Cover of a floor robot's right wheel well. Origin on the floor under the robot's centre, nose −y, right −x, z up, mm.
- Well: top at z = 42, x −92.8 to −133.6, y −57.6 to 51. Screw posts at (−98, −60), (−136, 8), (−124, 53.4), tops at z = 42.
- The wheel's gearbox swings about y = −40, z = 42, on a 28.2 sleeve in the inner wall and a 6 stub in the outer. The well has the lower bearing halves.
- Tyre: 65 across, x −96 to −114, axle at y = 15, z = 32.5. Beside it the gearbox, 20.8 in radius about the axle, reaches x = −129; it must stop there, under 45 N upward.
- The wheel drops 33°. An 8 wide lug on the pivot, then leaning 18° rearward, must stop it.
- A spring to the lug pulls 6 N at (−122.5, 6), z = 64.
- The gearbox reaches a switch at (−120, −48.6).
- 50,000 a year.

One cover can do four jobs here: close the bearings, stop the wheel both ways, anchor the spring and keep dirt in the well. PC-ABS, 1.8 mm thick, takes the knocks.

The walls stand on the well at z = 42 and carry the upper halves of both bearings, so the wheel module drops in from above before the hood goes on. The roof is at z = 60. Over the tyre it rises into an arch that clears the tread by 1.4 mm.

A rib 1.4 mm thick hangs from the roof directly over the axle and ends 0.1 mm above the gearbox. The 45 N therefore passes into the roof above the axle, at about 3 MPa over 11 mm of contact. The tyre stands inboard of the rib, and the pivot bearings take the tilt that follows.

The lug moves in a slot in the roof, whose rear end at y = −30 ends the drop. A peg with a lip holds the spring's hook. One corner is left open for the switch, and three ears take the screws.

The model, in CadQuery:

```python
"""Right hood."""

from math import cos, radians, sqrt, tan
import cadquery as cq

RIGHT = -1
DRAFT = 0.6
THIN = 1.8
SHUT, ROOT_R = 3, THIN / 2  # the lean of faces where a mould's halves meet, and the radius of inside corners between walls
LEAN, SHUT_LEAN = tan(radians(DRAFT)), tan(radians(SHUT))
CLEAR_D = 2.4
R, HEIGHT = 151.5, 78.9
STAGES = ((0.6, 11, 40), (0.7, 11, 42), (0.8, 11, 44))
SHAFTS = [sum(m * (a + b) / 2 for m, a, b in STAGES[:k]) for k in range(4)]
OUTPUT = (SHAFTS[3], 0)
CASE_OUTPUT_R = 20.8
WHEEL_D = 65
WHEEL_W = 18
WHEEL_X = 96
WHEEL_Y = 15
AXLE_Z = WHEEL_D / 2
PIVOT_Z = 42
DROP = 33
PIVOT_Y = WHEEL_Y - sqrt(OUTPUT[0] ** 2 - (PIVOT_Z - AXLE_Z) ** 2)
LUG_LEAN = 15
LUG_W = 8
PEG_D = 4.6
ANCHOR = (122.5, 6)
WELL_IN, WELL_OUT, WELL_FRONT, WELL_REAR, WELL_NOSE, WELL_GAP = 92.8, 133.6, -57.6, 51, -46, 113
HOOD_ROOF = 58.2
HOOD_SCREWS = [(98, -60), (136, 8), (124, 53.4)]
SLEEVE_D = 28.2
STUB_D = 6

side = RIGHT


def block(x0, x1, y0, y1, z0, z1, draft=DRAFT):
    """A block on the hood's side of the robot, narrowing from z0 toward z1 by the draft."""
    return (
        cq.Workplane("XY", origin=(side * (x0 + x1) / 2, (y0 + y1) / 2, z0))
        .rect(x1 - x0, y1 - y0)
        .extrude(z1 - z0, taper=draft)
    )


def rod(d, at, x0, x1):
    """A cylinder across the robot."""
    return cq.Workplane("YZ", origin=(x0, *at)).circle(d / 2).extrude(x1 - x0)


def hood_body(inset):
    """A low roof over gearbox and motor, and an arch over the tyre; with an inset, the room under them."""
    plan = (
        cq.Sketch()
        .rect(WELL_OUT - WELL_IN - 2 * inset, WELL_REAR - WELL_FRONT - 2 * inset)
        .vertices()
        .fillet(2.2 - inset / 2)
    )
    low = (
        cq.Workplane("XY", origin=(side * (WELL_IN + WELL_OUT) / 2, (WELL_FRONT + WELL_REAR) / 2, PIVOT_Z))
        .placeSketch(plan)
        .extrude(HOOD_ROOF + THIN - inset - PIVOT_Z, taper=DRAFT)
    )
    width = block(WELL_IN + inset, WHEEL_X + WHEEL_W + 3.2 - inset, -R, R, PIVOT_Z, HEIGHT)
    arch = width.intersect(rod(2 * (WHEEL_D / 2 + 3.2 - inset), (WHEEL_Y, AXLE_Z), -R, R))
    if inset:
        low = low.faces(">Z").edges().fillet(inset / 2)
        return low.union(arch.edges("%ELLIPSE").fillet(ROOT_R))
    foot = (side * (WHEEL_X + WHEEL_W + 3.2), WHEEL_Y, HOOD_ROOF + THIN)
    return low.union(arch).edges(cq.selectors.NearestToPointSelector(foot)).fillet(ROOT_R)


def hood_notch():
    """The open corner through which the arm reaches the drop switch."""
    top, foot = HOOD_ROOF + 2, PIVOT_Z - 1
    wider = (top - PIVOT_Z) * (SHUT_LEAN - LEAN)
    return block(WELL_GAP - wider, R, -R, WELL_NOSE + wider, top, foot, SHUT)


def barbed_peg(body, at, foot, top):
    """A peg for a spring's hook, with a lip on the side that the hook lies on."""
    x, y = at
    peg = (
        cq.Workplane("XY", origin=(side * x, y, foot))
        .circle(PEG_D / 2 + (top - foot) * LEAN)
        .extrude(top - foot, taper=DRAFT)
    )
    lip = block(x - 1.2, x + 1.2, y, y + PEG_D / 2 + 1.2, top - 1.3, top)
    # The core's way to the underside of that lip
    window = block(x - 1.85, x + 1.85, y + PEG_D / 2 - 0.7, y + PEG_D / 2 + 2.2, foot - 4, top - 1.3, SHUT)
    return body.union(peg).union(lip).cut(window)


swung = radians(DROP - LUG_LEAN)
drop_stop = PIVOT_Y + (HOOD_ROOF + THIN - PIVOT_Z) * tan(swung) + LUG_W / 2 / cos(swung)

part = hood_body(0)
for (x, y), (dx, dy) in zip(HOOD_SCREWS, ((0, 1), (-1, 0), (0, -1))):
    ear = (
        cq.Workplane("XY", origin=(side * (x + dx / 2), y + dy / 2, PIVOT_Z))
        .slot2D(1 + 2 * 2.8, 2 * 2.8, 90 if dy else 0)
        .extrude(THIN, taper=DRAFT)
    )
    part = part.union(ear)

part = part.cut(hood_body(THIN)).cut(hood_notch())

# Pivot seats
part = part.cut(rod(SLEEVE_D + 0.3, (PIVOT_Y, PIVOT_Z), side * (WELL_IN - 1), side * (WELL_IN + 3)))
part = part.cut(rod(STUB_D + 0.3, (PIVOT_Y, PIVOT_Z), side * (WELL_OUT - 3), side * (WELL_OUT + 1)))

part = part.cut(
    block(WELL_GAP + 0.2, WELL_OUT - THIN - 0.3, WELL_NOSE - 1, drop_stop, HOOD_ROOF - 1, HOOD_ROOF + 2, 0)
)
part = part.union(
    block(118, WELL_OUT - 1, WHEEL_Y - 0.7, WHEEL_Y + 0.7, HOOD_ROOF + 0.5, AXLE_Z + CASE_OUTPUT_R + 0.1)
)  # carries the robot's weight
part = barbed_peg(part, ANCHOR, HOOD_ROOF + THIN, 68)
part = part.cut(
    cq.Workplane("XY", origin=(0, 0, PIVOT_Z))
    .pushPoints([(side * x, y) for x, y in HOOD_SCREWS])
    .circle(CLEAR_D / 2)
    .extrude(THIN)
)

result = part
```
